- Turns a winch line from a sloping boom down to a probe that hangs in the water.
- Datum: the pin's axis. The pin is stainless, 7.98 mm across.
- It runs in a slot through the boom, 13 mm wide and open at the boom's tip, 12 mm past the pin. The slot's other end is round and lies 38 mm from the pin.
- The 3.5 mm braided line must hang 30 mm behind the datum, in the middle of the tube that receives the probe.
- The line reaches it up to 7° out of line, because the drum is wide.
- Normal pull is 30 N at up to 0.5 m/s. When the winch stalls on a snag, the pin carries 1,240 N.
- Sea water and grit, no greasing. Six a year.

No greasing in sea water points to a plastic wheel straight on the stainless pin. Acetal swells little, runs dry and is kind to the braid; a ball bearing this small would rust or fill with grit. I turn it from bar.

The line's middle must run at 30 mm radius, so the groove's root is at 28.25 mm. The rim is at 34 mm, which makes the groove 5.75 mm deep, more than one and a half lines, so that a line coming in at 7° doesn't climb out. The groove is 5 mm wide with a round bottom.

That leaves the line 0.75 mm on each side. At 7° it strays 16 x tan 7° = 2 mm before its middle clears the rim, so it rubs on the groove's mouth. Sharp edges there would chafe the braid, so I round both to 1.5 mm. Below the rounds the groove is still 4.25 mm deep, more than the line's 3.5 mm.

At 12 mm wide the wheel has 0.5 mm of play on each side of the slot, and about 0.3 mm at the slot's round end, too little for the line to wedge in. Stall load on the bore is 1,240 / (8 x 12) = 13 MPa. The bore is 8.1 mm, 0.12 mm over the pin.

The part in CadQuery (millimetres):

```python
"""Sheave."""

import cadquery as cq

LINE_D = 3.5
SHEAVE_R = 30
SHEAVE_RIM = 34
SHEAVE_W = 12
SHEAVE_PIN = 8
SHEAVE_BORE = SHEAVE_PIN + 0.1
SHEAVE_GROOVE = 5
SHEAVE_MOUTH = 1.5  # rounds at the groove's mouth, where a slanting line rubs

half, root, w = SHEAVE_W / 2, SHEAVE_R - LINE_D / 2, SHEAVE_GROOVE / 2
bore = SHEAVE_BORE / 2
root_round = w - 0.05

result = (
    cq.Workplane("XZ")
    .moveTo(bore + 0.3, -half)
    .lineTo(SHEAVE_RIM - 0.5, -half)
    .lineTo(SHEAVE_RIM, -half + 0.5)
    .lineTo(SHEAVE_RIM, -w - SHEAVE_MOUTH)
    .tangentArcPoint((-SHEAVE_MOUTH, SHEAVE_MOUTH))
    .lineTo(root + root_round, -w)
    .tangentArcPoint((-root_round, root_round))
    .lineTo(root, w - root_round)
    .tangentArcPoint((root_round, root_round))
    .lineTo(SHEAVE_RIM - SHEAVE_MOUTH, w)
    .tangentArcPoint((SHEAVE_MOUTH, SHEAVE_MOUTH))
    .lineTo(SHEAVE_RIM, half - 0.5)
    .lineTo(SHEAVE_RIM - 0.5, half)
    .lineTo(bore + 0.3, half)
    .lineTo(bore, half - 0.3)
    .lineTo(bore, -half + 0.3)
    .close()
    .revolve(360, (0, 0, 0), (0, 1, 0))
)
```
